We need the board that carries a 500 mm wooden toy truck, 250 a year. Datum: x = 0 at the cargo box's front, forward positive; y = 0 on the centreline; z = 0 on the deck.

- Cab sides lap its flanks at y = ±40, 10 mm down.
- Cab front: tenon 50 wide, 6 thick, 8 long, pointing down at x = 82 to 88.
- Box floor: four screws from above at x = -155 and -35, y = ±24, 11 mm deep.
- Step board: two from below at x = 49, y = ±24, 14 mm deep.
- Axle beams: from below at (151, ±12), (-189, -20) and (-173, 20), 16 mm deep.
- Bonnet, x = 90 to 175: two 40 mm screws from below at x = 110 and 134, 22 mm into it.

All screws are 4 mm, countersunk. The front axle, x = 151, pushes up with 63 N at most. The nose shows two short frame horns and ends before x = 200.

Box, cab and beams are all fixed across this board, so it must not swell in width. That rules out solid wood; I use plywood, 409 x 80 x 18 mm. The 18 mm follows from the bonnet screws: 40 mm long, 22 mm of it in the bonnet. It also leaves 2 mm above the beam screws' points.

The cab front's blind mortise is 6.2 mm wide and 8.5 mm deep, with round ends as the router leaves them. It is the weakest section: 63 N x 66 mm = 4.2 Nm on the remaining 9.5 mm gives about 3.5 MPa, which is little for plywood.

Pilots are 2.8 mm: 15 mm deep for floor and step board, right through for the beams. The bonnet screws get 4.5 mm clearance holes, countersunk below.

The board is sawn from a ripped strip, and the same saw work slopes the nose from 18 to 6 mm. Routing from both faces adds the holes and a 50 mm wide notch, which leaves two horns 15 mm wide and 18 mm long. Then it is painted.

CAD program (FreeCAD, mm):

```python
"""Chassis. Here z = 0 is its underside; the deck, the brief's z = 0, is at z = 18."""

import FreeCAD as App
import Part
from FreeCAD import Vector
from math import sqrt

EASE = 1.5  # radius of the eased edges; the others are broken by sanding and drawn sharp
SNUG = 0.2
FRONT_X = 151
REAR_X = -181
SCREW_HEAD = 8
CLEAR_D = 4.5
PILOT_D = 2.8
PILOT_DEPTH = 15
FRONT_BEAM_SCREWS = [(0, -12), (0, 12)]
REAR_BEAM_SCREWS = [(-8, -20), (8, 20)]  # they pass beside the long axle screws
FLOOR_SCREWS = [(x, y) for x in (-155, -35) for y in (-24, 24)]
BOARD_SCREWS = [(0, -24), (0, 24)]
BONNET_SCREWS = [(20, 0), (44, 0)]
CHASSIS_REAR = -214
CHASSIS_FRONT = 195
CHASSIS_W = 80
CHASSIS_T = 18
HORN_L, HORN_TIP = 18, 6
HORN_W = 15
NOTCH_R = 3.5  # corners between the horns
BOARD_X = 49
DASH_X = 82
DASH_T = 8
TENON_W = 50
DASH_TENON_T, DASH_TENON_L, MORTISE_EXTRA = 6, 8, 0.5  # extra: the blind mortises are so much deeper
BONNET_X = DASH_X + DASH_T
BEAM_PILOTS = [(x0 + x, y) for x0, screws in ((FRONT_X, FRONT_BEAM_SCREWS), (REAR_X, REAR_BEAM_SCREWS))
               for x, y in screws]  # through; floor and bonnet cover them
BOARD_PILOTS = [(BOARD_X + x, y) for x, y in BOARD_SCREWS]
CHASSIS_CLEAR = [(BONNET_X + x, y) for x, y in BONNET_SCREWS]

# Routed slot along y, so short that its round ends hold the corners of the tenon.
mortise_w = DASH_TENON_T + SNUG
mortise_l = TENON_W + SNUG - sqrt(mortise_w ** 2 - DASH_TENON_T ** 2) + mortise_w

# slope of the horns
slope = Part.Face(Part.makePolygon([
    Vector(CHASSIS_FRONT, -CHASSIS_W / 2, HORN_TIP),
    Vector(CHASSIS_FRONT, -CHASSIS_W / 2, CHASSIS_T),
    Vector(CHASSIS_FRONT - HORN_L, -CHASSIS_W / 2, CHASSIS_T),
    Vector(CHASSIS_FRONT, -CHASSIS_W / 2, HORN_TIP),
])).extrude(Vector(0, CHASSIS_W, 0))

# notch between them
notch_w = CHASSIS_W - 2 * HORN_W
notch = Part.makeBox(2 * HORN_L, notch_w, CHASSIS_T, Vector(CHASSIS_FRONT - HORN_L, -notch_w / 2, 0))
notch = notch.makeFillet(NOTCH_R, [e for e in notch.Edges if e.BoundBox.ZLength > CHASSIS_T / 2])

chassis = Part.makeBox(CHASSIS_FRONT - CHASSIS_REAR, CHASSIS_W, CHASSIS_T,
                       Vector(CHASSIS_REAR, -CHASSIS_W / 2, 0))
chassis = chassis.makeFillet(EASE, [e for e in chassis.Edges if e.BoundBox.XLength > CHASSIS_W])
chassis = chassis.cut(slope).cut(notch)

# for the cab front
x = DASH_X + DASH_TENON_T / 2
r = mortise_w / 2
y = mortise_l / 2 - r  # centres of the round ends
depth = DASH_TENON_L + MORTISE_EXTRA
z = CHASSIS_T - depth
outline = [
    Part.LineSegment(Vector(x + r, -y, z), Vector(x + r, y, z)),
    Part.Arc(Vector(x + r, y, z), Vector(x, y + r, z), Vector(x - r, y, z)),
    Part.LineSegment(Vector(x - r, y, z), Vector(x - r, -y, z)),
    Part.Arc(Vector(x - r, -y, z), Vector(x, -y - r, z), Vector(x + r, -y, z)),
]
mortise = Part.Face(Part.Wire([c.toShape() for c in outline])).extrude(Vector(0, 0, depth))
chassis = chassis.cut(mortise)

for x, y in FLOOR_SCREWS:
    chassis = chassis.cut(Part.makeCylinder(PILOT_D / 2, PILOT_DEPTH, Vector(x, y, CHASSIS_T - PILOT_DEPTH)))
for x, y in BOARD_PILOTS:
    chassis = chassis.cut(Part.makeCylinder(PILOT_D / 2, PILOT_DEPTH, Vector(x, y, 0)))
for x, y in BEAM_PILOTS:
    chassis = chassis.cut(Part.makeCylinder(PILOT_D / 2, CHASSIS_T, Vector(x, y, 0)))
for x, y in CHASSIS_CLEAR:
    chassis = chassis.cut(Part.makeCylinder(CLEAR_D / 2, CHASSIS_T, Vector(x, y, 0)))
    chassis = chassis.cut(Part.makeCone(SCREW_HEAD / 2, 0, SCREW_HEAD / 2, Vector(x, y, 0)))

result = chassis.removeSplitter()
Part.show(result)
```
